Between the travelling carriage of a robot track and the plate that the arm is bolted to, a spacer carries everything the arm does.

- Below: steel deck, 30 mm thick. Above: steel plate, 375 mm square and 30 mm thick, its underside 55 to 70 mm above the deck
- Four M16 threads go through the upper plate, 145 mm from the middle both ways; they must stay clear
- Four holes of 9 mm, 80 mm from the middle both ways, must open into free space
- Emergency stop: 3.2 kN m of tilting and 2.45 kN m of twist; the arm and load weigh 275 kg
- The upper plate is milled level afterwards
- 60 a year

Tilting and twist both call for a closed ring, as wide as the bolts allow. A slice of 250 square tube with a 12 wall is the simplest one. Its rounded corners end 38 from the bolt centres, so the threads stay free and the upper plate bends over a short lever. A 300 tube would run under the threads. The four small holes open into the hollow, which is 226 wide.

Stress is low: 3.2 kN m over a section modulus of 820,000 mm³ is 4 MPa. The wall is there for stiffness, and for sound welds onto two 30 mm plates.

The slice is 62 high. The upper plate overhangs by 62.5, so a welding torch gets in under it at about 45 degrees. Sawn ends in S235 will do, since the plate above is milled once everything is welded.

The model, in CadQuery:

```python
"""Riser."""

import cadquery as cq

RISER, RISER_WALL, RISER_H = 250, 12, 62


def box_tube(width, height, wall, radius, length):
    outer = cq.Workplane("XY").rect(width, height).extrude(length).edges("|Z").fillet(radius)
    inner = (
        cq.Workplane("XY")
        .rect(width - 2 * wall, height - 2 * wall)
        .extrude(length)
        .edges("|Z")
        .fillet(radius - wall)
    )
    return outer.cut(inner)


riser = box_tube(RISER, RISER, RISER_WALL, 2 * RISER_WALL, RISER_H)

result = riser
```
